One of two side plates that form the frame of a cable-operated prosthetic hand.

Positions are (x, z) in mm from the drum axle; angles are from +x.

- The plate stands on a deck at z = −24.5. A lug behind its outer face has clearance holes for M3 screws at (±15.2, −21).
- Axle: 5.94 mm in diameter, loading the plate with up to 370 N.
- Finger shaft at (16.5, 35): a spigot 4.97 mm in diameter and 2.8 mm long, with a 10 mm collar on the inner face. A screw and washer pull it tight from outside.
- Stop dowel, 5 mm, at (−15.0, −13.5), loaded with 226 N.
- Anchor disc, 2.66 mm thick, on the outer face. M3×6 screws at radius 8.5, at 105°, 225° and 345°, hold 1.1 N m.
- A 40 mm drum turns 0.3 mm from the inner face, so nothing may stand out there but the dowel.

Make 600 a year without press tools.

All the interfaces are holes square to one plane, so this is a flat plate: 6061 sheet, laser-cut, with machined seats and tapped threads, then anodised. No stock sheet is 3.42 mm thick, so 4 mm sheet is faced down to it before the seats are machined.

The thickness, 3.42 mm, answers two neighbours. The anchor screws reach 6 − 2.66 = 3.34 mm into it, so they fill the thread without touching the drum. The shaft's 2.8 mm spigot ends inside the plate, so its washer clamps the plate and not the shaft's end.

The axle's bore is 6 mm. Its pressure is 370 / (6 × 3.42) = 18 MPa, so it needs no bush, as the axle stands still. The dowel's seat is reamed 0.02 mm under size to hold it.

The outline is a 40 mm wide foot, which takes in both lug screws, and narrows to a 5.5 mm radius round the finger shaft. Metal between is cut back in hollows. All edges are broken by 0.3 mm.

The part in build123d (millimetres):

```python
"""Far plate. The axle is at the origin; the hand's z is y here, and z = 0 is the plate's outer face."""

import math
from build123d import *

FAR_PLATE = 3.42
EDGE = 0.3  # edge break and lead-in
DOWEL_PRESS = 0.02  # an ISO 2338 dowel's seat is reamed so much under size
M3 = 3
RING_H = 11.5
FRICTION_T = 1
DISC_T = 2.5
DECK = RING_H + FRICTION_T + DISC_T  # the deck's height above the wrist's foot, from which AXLE counts too
LUG_SCREW_Z = 3.5
FAR_SCREW_X = 15.2
AXLE = (0, 39.5)
FINGER_PIVOT = (16.5, 35)
FOOT = DECK - AXLE[1]
LOBE_R = 5.5
SEAT_D = 5
FAR_OUTLINE = [(19, FOOT + 1, 1), (40, 22, -20), (*FINGER_PIVOT, LOBE_R), (-12, 49, -26), (-14, 16, 6), (-19, FOOT + 1, 1)]
STOP_R = 20.2
STOP_ANGLE = -138
STOP_D = 5
AXLE_D = 6
ANCHOR_PCD = 17
ANCHOR_ANGLES = (105, 225, 345)


def polar(radius, angle):
    return radius * math.cos(math.radians(angle)), radius * math.sin(math.radians(angle))


def plus(*points):
    return tuple(map(sum, zip(*points)))


def heading(a, b):
    return math.degrees(math.atan2(b[1] - a[1], b[0] - a[0]))


def belt(circles):
    """The face inside arcs of these circles and the tangents between them."""
    ways = [heading(a, b) - 90 + math.degrees(math.asin((a[2] - b[2]) / math.dist(a[:2], b[:2]))) for a, b in zip(circles, circles[1:] + circles[:1])]
    on = lambda circle, way: plus(circle[:2], polar(circle[2], way))
    edges = []
    for k, circle in enumerate(circles):
        sweep = (ways[k] - ways[k - 1]) % 360 - 360 * (circle[2] < 0)
        edges.append(Edge.make_line(on(circles[k - 1], ways[k - 1]), on(circle, ways[k - 1])))
        edges.append(Edge.make_three_point_arc(*(on(circle, ways[k - 1] + sweep * t) for t in (0, 0.5, 1))))
    return Face(Wire(edges))


ANCHOR_SCREWS = [polar(ANCHOR_PCD / 2, a) for a in ANCHOR_ANGLES]
FAR_SEATS = [((0, 0), AXLE_D), (FINGER_PIVOT, SEAT_D), (polar(STOP_R, STOP_ANGLE), STOP_D - DOWEL_PRESS)]
FAR_THREADS = [(FAR_SCREW_X, FOOT + LUG_SCREW_Z), (-FAR_SCREW_X, FOOT + LUG_SCREW_Z), *ANCHOR_SCREWS]
outline = FAR_OUTLINE
thickness = FAR_PLATE
holes = FAR_SEATS + [(at, M3) for at in FAR_THREADS]
edge = EDGE

with BuildPart() as piece:
    with BuildSketch():
        add(belt(outline))
        for at, d in holes:
            with Locations(at):
                Circle(d / 2, mode=Mode.SUBTRACT)
    extrude(amount=thickness)
    if edge:
        faces = piece.faces().sort_by(Axis.Z)
        chamfer(faces[0].edges() + faces[-1].edges(), edge)

result = piece.part
```
